- Covers a servo motor's encoder and carries the cable connector.
- Datum: the rear shield's rear face, positive to the rear.
- Shield: spigot 57.46 x 5.5 mm with an O-ring; M3 threads on a 71 mm circle at 30, 120, 240 and 330°.
- Inside: encoder 36 mm across, to +29 mm. Slack leads lie round it, out to radius 26.5 mm and up to +36.5 mm.
- Connector: foot 28 mm square, its centre at 180° and +17.5 mm, seated 35 mm from the shaft's axis. It has an O-ring of 19 mm bore underneath, a 16 mm way for leads, and M2.5 screws 11.3 mm either way from its centre.
- M5 mounting screws with 8.5 mm heads must pass the outside, on a 75 mm circle at the corners.
- Dust-protected to IP5X. The cover comes off for encoder service.
- Yearly need: 8,000.

The shape is a cup on a square flange with a flat on one side, which suits die casting in A380. The die opens along the shaft; only the leads' hole lies across it and needs a side core.

The cup's wall is about 3.5 mm, with 1° of draft outside and 1.5° inside. The room narrows to radius 27.4 mm at its roof, 37 mm up, which just clears the leads. The roof is 2.5 mm thick.

The connector's pad is milled flat at 35 mm, because an O-ring has to seal on it. Its M2.5 holes are blind, with 5.8 mm of thread, so no dust path opens into the cup. The register is bored to 57.5 mm with a lead-in for the shield's O-ring.

The flange is 5.5 mm thick. Its corners are hollowed to a radius of 4.7 mm, which lets the mounting screws' heads pass.

CAD program (CadQuery, mm):

```python
"""Encoder cover.

z runs to the rear from the motor's mounting face; the brief's datum, the rear shield's rear face, is at z = 133.5. 0 degrees is +x.
"""

import math
import cadquery as cq

FRAME = 70
BOLT_CIRCLE = 75
HOLLOW_R = 5  # corner hollows, about the mounting bolts
FLUTE_AT = 9.8
FLUTE_R = 5.5
FLUTE_DEPTH = 3.2
EDGE_R = 0.5
SHIELD_END = 133.5
COVER_FLANGE_END = 139
COVER_END = 173
COVER_GROW = 0.3
TIE_CIRCLE = 71
COVER_ANGLES = (30, 120, 240, 330)
M3_CLEAR = 3.4
PITCH = {2.5: 0.45, 3: 0.5, 4: 0.7}  # ISO metric coarse threads
DRILL_POINT = 140
STOCK = 0.5  # on machined faces
DRAFT_OUT = 1.5
DRAFT_IN = 3
CAST_R = 1
COVER_REGISTER = 57.5
SPIGOT_L = 5.5
LEAD_IN = 0.5
CUP_D = 63.2
CUP_DRAFT = 1
CUP_R, CUP_ROOT_R = 1.5, 0.7
CUP_ROOF = 2.5
CUP_ROOM_DRAFT = 1.5
PAD_X, PAD_W, PAD_END = 35, 28, 165.5
PAD_HOLE = 16
PAD_THREAD = 5.8
CONNECTOR_AT = 151
FOOT_CIRCLE = 32
BOLT_AT = BOLT_CIRCLE / 2 / math.sqrt(2)


def tan(degrees):
    return math.tan(math.radians(degrees))


def circle_of(diameter, angles):
    return [(diameter / 2 * math.cos(math.radians(a)), diameter / 2 * math.sin(math.radians(a))) for a in angles]


def turned(points):
    """A round body on the z axis, revolved from its half section (radius, z)."""
    return cq.Workplane("XZ").polyline(points).close().revolve(360, (0, 0, 0), (0, 1, 0))


def tapped_hole(d, thread):
    """A blind tapped hole down from z = 0: the thread, three pitches of core hole, the drill's point."""
    core, depth = (d - PITCH[d]) / 2, thread + 3 * PITCH[d]
    return turned([(0, 0), (d / 2, 0), (d / 2, -thread), (core, -thread), (core, -depth), (0, -depth - core / tan(DRILL_POINT / 2))])


def frame_outline(grow=0):
    """Square with four hollowed corners and two flutes in each of two opposite sides."""
    side = FRAME + 2 * grow
    hollow = FRAME / 2 - 2 * grow
    hollow_spacing = 2 * (BOLT_AT - HOLLOW_R) + FRAME / 2
    return (
        cq.Sketch()
        .rect(side, side)
        .rarray(hollow_spacing, hollow_spacing, 2, 2)
        .rect(hollow, hollow, mode="s")
        .reset()
        .vertices("not (<X or >X or <Y or >Y)")
        .fillet(HOLLOW_R - grow)
        .reset()
        .rarray(2 * FLUTE_AT, FRAME + 2 * (FLUTE_R - FLUTE_DEPTH), 2, 2)
        .circle(FLUTE_R - grow, mode="s")
        .reset()
        .vertices("<X or >X or <Y or >Y")
        .fillet(EDGE_R)
        .reset()
    )


def stud(d, root, tip):
    """A drafted round boss or core pin on the z axis, d across at its root."""
    return turned([(0, root), (d / 2, root), (d / 2 - abs(tip - root) * tan(DRAFT_IN), tip), (0, tip)])


PAD = cq.Plane(origin=(-PAD_X, 0, CONNECTOR_AT), xDir=(0, 0, 1), normal=(-1, 0, 0))  # the connector's seat
FOOT_HOLES = circle_of(FOOT_CIRCLE, (45, 135, 225, 315))


def cover_room():
    front, roof, mouth = SHIELD_END - STOCK, COVER_END - CUP_ROOF, COVER_REGISTER / 2 - STOCK + 0.1
    room = turned([(0, front), (mouth, front), (mouth - (roof - front) * tan(CUP_ROOM_DRAFT), roof), (0, roof)])
    return room.faces(">Z").edges().fillet(CUP_R)


def is_pad_joint(edge):
    """Where the connector pad's sides and top meet the cup."""
    ends = (edge.startPoint(), edge.endPoint())
    return edge.Center().z > SHIELD_END and all(-30 < p.x < 0 for p in ends)


def is_cup_root(edge):
    """Where the cup and the connector pad rise from the flange."""
    ends = (edge.startPoint(), edge.endPoint())
    return all(abs(p.z - COVER_FLANGE_END) < 1e-3 and abs(p.y) < PAD_W / 2 + 2 * CAST_R for p in ends)


def encoder_cover_casting():
    front = SHIELD_END - STOCK
    root, top = (CUP_D / 2 - (z - COVER_FLANGE_END) * tan(CUP_DRAFT) for z in (front, COVER_END))
    cup = turned([(0, front), (root, front), (top, COVER_END), (0, COVER_END)]).faces(">Z").edges().fillet(CUP_R)
    # connector pad
    pad = (
        cq.Workplane("XY", origin=(-PAD_X - 2 * STOCK + PAD_X / 4, 0, front))
        .placeSketch(cq.Sketch().rect(PAD_X / 2, PAD_W + 2 * STOCK).vertices().fillet(CAST_R).reset())
        .extrude(PAD_END - front, taper=CUP_DRAFT)
    )
    flange = (
        cq.Workplane("XY", origin=(0, 0, front))
        .placeSketch(frame_outline(COVER_GROW))
        .extrude(COVER_FLANGE_END - front, taper=DRAFT_OUT)
    )
    leads = stud(PAD_HOLE + 1, 2 * STOCK, -PAD_X / 2).val().moved(PAD.location)  # way for the leads
    return (
        cup.union(pad)
        .edges()
        .filter(is_pad_joint)
        .fillet(CAST_R)
        .union(flange)
        .edges()
        .filter(is_cup_root)
        .fillet(CUP_ROOT_R)
        .cut(cover_room())
        .cut(cq.Workplane(obj=leads))
    )


def cover_bore_profile():
    r, end = COVER_REGISTER / 2, SHIELD_END + SPIGOT_L + 0.5
    return [(r + LEAD_IN, SHIELD_END), (r, SHIELD_END + 2 * LEAD_IN), (r, end), (r - 1, end + 1)]


bore = cover_bore_profile()
face_and_register = turned([(0, SHIELD_END - 1), (FRAME, SHIELD_END - 1), (FRAME, SHIELD_END), *bore, (0, bore[-1][1])])
pad_stock = cq.Workplane(PAD).rect(4 * FRAME, 4 * FRAME).extrude(FRAME)
tie_holes = (
    cq.Workplane("XY", origin=(0, 0, SHIELD_END))
    .pushPoints(circle_of(TIE_CIRCLE, COVER_ANGLES))
    .circle(M3_CLEAR / 2)
    .extrude(COVER_FLANGE_END - SHIELD_END)
)
foot_hole = tapped_hole(2.5, PAD_THREAD).val()
foot_holes = cq.Workplane(PAD).pushPoints(FOOT_HOLES).eachpoint(lambda loc: foot_hole.moved(loc), True)

cover = encoder_cover_casting().cut(face_and_register).cut(pad_stock).cut(tie_holes)
for hole in foot_holes.vals():
    cover = cover.cut(cq.Workplane(obj=hole))

result = cover
```
